- Job: drive a gripper's jaws both ways from inside a 25 H7 aluminium cylinder.
- Datum: cylinder floor, where the piston stops at one end. Air enters there through an 8 mm hole in the middle.
- Other stop: a guide face 22.7 mm above the floor. A washer, 24 mm in diameter and 2 thick, lies on the piston and meets that face after 8.2 mm of travel.
- Rod: 12 mm, with an M8 end that passes through the washer and reaches 11.5 mm into the piston. Just under the washer it has a 6.2 mm neck, 2 mm long and within the piston, where a ring must seal rod to piston.
- Position magnet: a ring 23 x 14 x 4, held under the washer without being squeezed.
- Air: 0.3 to 0.7 MPa on either side. The piston must start from rest at the lowest pressure.

Yearly need: 300.

Stops and travel fix the height: 22.7 - 8.2 - 2 = 12.5 mm. The greatest push is 491 mm² x 0.7 = 344 N, which 6061-T6 carries easily on its M8 thread. All main features are round, so the part is turned in two chuckings.

The outside is 24.8 mm, with one 2.5 mm groove for a 2 mm O-ring, squeezed only a tenth to keep drag low. Above it the piston steps down to a 13.9 mm hub. The magnet sits there with 0.15 mm of play under the washer. A pocket at the top of the thread takes the rod's sealing ring.

Resting flat on the floor, the piston would offer air only the 8 mm hole, or 15 N at 0.3 MPa. A dish 19 mm across and 0.6 deep raises that to 85 N. Two 2.5 mm holes in the underside take a pin spanner.

The part in FreeCAD (millimetres):

```python
"""Grip piston."""

from math import radians, tan

import FreeCAD as App
import Part
from FreeCAD import Vector

GRIP_BORE = 25
POINT = tan(radians(31))  # height of a 118 degree drill point over its radius
LEAD_IN = 0.3
RAMP = 1 / tan(radians(20))  # length of a seal's lead-in over its height
THICK_GROOVE = 2.5
THIN_GLAND = 1.25
THIN_GROOVE = 2
PISTON_GLAND = 1.8
PISTON_D, PISTON_H, PISTON_SEAL_Z, PISTON_DISH = 24.8, 12.5, 3, (19, 0.6)
SPANNER_X, SPANNER_HOLE = 7, (2.5, 3.5)
RING_MAGNET = (14, 23, 4)
MAGNET_PLAY = 0.15
ROD_NECK = 6.2
MAGNET_Z = PISTON_H - RING_MAGNET[2] - MAGNET_PLAY


def drilled(x, d, depth):
    """A drilled hole up from the bottom face, with its drill point."""
    hole = Part.makeCylinder(d / 2, depth, Vector(x, 0, 0))
    return hole.fuse(Part.makeCone(d / 2, 0, d / 2 * POINT, Vector(x, 0, depth)))


def half_section(points):
    """The face of a turned piece from its (radius, height) corners."""
    corners = [Vector(r, 0, z) for r, z in points]
    return Part.Face(Part.makePolygon(corners + corners[:1]))


def groove(r, root, z, width):
    """The four corners of a groove, from below."""
    return [(r, z - width / 2), (root, z - width / 2), (root, z + width / 2), (r, z + width / 2)]


def piston_profile():
    r, hub, step = PISTON_D / 2, RING_MAGNET[0] / 2 - 0.05, MAGNET_Z
    seal = groove(r, GRIP_BORE / 2 - PISTON_GLAND, PISTON_SEAL_Z, THICK_GROOVE)
    return [(r - 0.5, 0), (r, 0.5), *seal, (r, step - LEAD_IN), (r - LEAD_IN, step), (hub, step), (hub, PISTON_H - LEAD_IN), (hub - LEAD_IN, PISTON_H)]


def piston_gland_profile():
    """The pocket over the thread, in which the ring on the rod's neck seals."""
    r = ROD_NECK / 2 + THIN_GLAND
    return [(r + 0.15, PISTON_H), (r, PISTON_H - 0.15 * RAMP), (r, PISTON_H - THIN_GROOVE)]


bore = 8 / 2
dish = [(bore, PISTON_DISH[1]), (PISTON_DISH[0] / 2, PISTON_DISH[1]), (PISTON_DISH[0] / 2, 0)]
section = half_section([*dish, *piston_profile(), *piston_gland_profile(), (bore, PISTON_H - THIN_GROOVE)])
piston = section.revolve(Vector(0, 0, 0), Vector(0, 0, 1), 360)
for x in (-SPANNER_X, SPANNER_X):
    piston = piston.cut(drilled(x, *SPANNER_HOLE))

result = piston
Part.show(result)
```
